Microplates are set by hand into a nest on a dispenser's deck. Five identical pins guide them in, and one of the five is also the plate's left stop.
- Plate: 127.76 x 85.48 mm, 14.35 high, with a skirt 2.4 mm high round its foot. No pin may stand above the plate.
- The deck is 8 mm thick and must stay closed underneath. Its holes are 5 mm H7, reamed 6 deep.
- From the deck's centre, the stop's hole is at (-66.38, -18) mm, and the clamped plate's edge lies at x = -63.88. The other holes are at (-66.68, -70), (-4, 0.54), (-50, -90.94) and (67.08, -22).
- A clamp presses the skirt against the stop with 4.8 N.
- The plate may arrive more than 1 mm off its place.
- Wiped with 70% ethanol, splashed with dilute bleach.
- 1,500 pins a year.

The pin has to catch a plate that comes down slightly off, then hold its edge in place. A plain round pin does both, turned from stainless steel 316 and polished so that the plate slides down it. 303 would cut faster and stand the wiping, but not the bleach: the sulphur that makes it cut freely also lets chlorides pit it, and a pitted pin rusts and drags on the plate. 316 has no such sulphur and resists chlorides better, but splashes must still be wiped off with water.

It is 20 mm long: 6 mm in the deck and 14 above, just under the plate's 14.35. The top 4 mm curve in to a flat 1.6 mm wide. That leads in a plate that is up to 1.7 mm off.

One diameter, 5.025 mm, serves the whole length. In a 5 mm H7 hole it is a press fit and needs no thread through the deck. Above the deck its 2.5 mm radius just meets the plate's edge. A 0.3 mm chamfer at the foot starts it in the hole.

The load is small: 4.8 N x 2.4 mm over 12.3 mm³ is about 1 MPa. The fit and the lead-in set the sizes, not strength.

The model, in FreeCAD:

```python
"""Nest pin, turned from stainless steel 316: bleach would pit 303."""

import math

import FreeCAD as App
import Part
from FreeCAD import Vector

TIGHT = {3: 0.02, 5: 0.025}  # press fits of turned pins in H7 seats

PIN_D = 5
NEST_PIN_H = 14
PIN_SEAT = 6
NEST_PIN = [(PIN_D + TIGHT[PIN_D], PIN_SEAT + NEST_PIN_H)]
PIN_NOSE = (4, 1.6)
TURN_CHAMFER = 0.3

d, length = NEST_PIN[0]
long, flat = PIN_NOSE
edge = TURN_CHAMFER

# The nose arc leaves the cylinder tangentially and ends at the flat
shoulder = length - long
inset = (d - flat) / 2
radius = (inset**2 + long**2) / (2 * inset)
half_angle = math.asin(long / radius) / 2
arc_start = Vector(d / 2, 0, shoulder)
arc_middle = Vector(
    d / 2 - radius + radius * math.cos(half_angle),
    0,
    shoulder + radius * math.sin(half_angle),
)
arc_end = Vector(flat / 2, 0, length)

# Half section in the XZ plane, turned about Z
outline = Part.makePolygon([
    arc_end,
    Vector(0, 0, length),
    Vector(0, 0, 0),
    Vector(d / 2 - edge, 0, 0),
    Vector(d / 2, 0, edge),
    arc_start,
])
nose = Part.Arc(arc_start, arc_middle, arc_end).toShape()
profile = Part.Face(Part.Wire(outline.Edges + [nose]))
pin = profile.revolve(Vector(0, 0, 0), Vector(0, 0, 1), 360)

result = pin
Part.show(result)
```
